A packaging machine's operator screen hangs from a swinging arm on top of one frame post, and this part closes that post and carries the arm. The post is a steel hollow section, 180 x 120 mm outside with 6 mm walls and 12 mm corner radii; measured from its centre, the arm's 10 mm thick foot has four holes for M6 screws at ±42 mm along the long side and ±36 mm along the short side, around a 40 mm bore through which the screen's 6 mm cable drops into the post. Screen and arm weigh 14 kg, centred 450 mm from the post's centre, and an operator may lean on the screen with 100 N, 530 mm out, in a dry indoor hall; six are needed a year.

The hanging mass gives 14 x 9.81 x 0.45 = 62 N m and the leaning operator 53 N m, so about 115 N m tips the arm's foot. Over the shorter screw spacing of 72 mm, two screws share 1,600 N, or about 800 N each.

A 6 mm plate of S235 gives an M6 screw one diameter of thread, enough for that load, so no nuts are needed inside a closed post. The steel welds directly to the post. The outline repeats the post's 180 x 120 mm and 12 mm corners, so the edges finish flush.

The 36 mm centre hole lies inside the arm's 40 mm bore and passes the cable with plenty of room. The plate is flat and laser-cut, its four threads are tapped, and it is powder coated together with the welded frame.

The model, in CadQuery:

```python
"""Swivel cap."""

import cadquery as cq

POST_W = 180
POST_D = 120
POST_R = 12
CAP_T = 6
SWIVEL_SCREWS = [(x, y) for x in (-42, 42) for y in (-36, 36)]

result = (
    cq.Workplane("XY")
    .box(POST_W, POST_D, CAP_T, centered=(True, True, False))
    .edges("|Z")
    .fillet(POST_R)
    .faces(">Z")
    .workplane(origin=(0, 0, CAP_T))
    .hole(36)
    .pushPoints(SWIVEL_SCREWS)
    .hole(6)
)
```
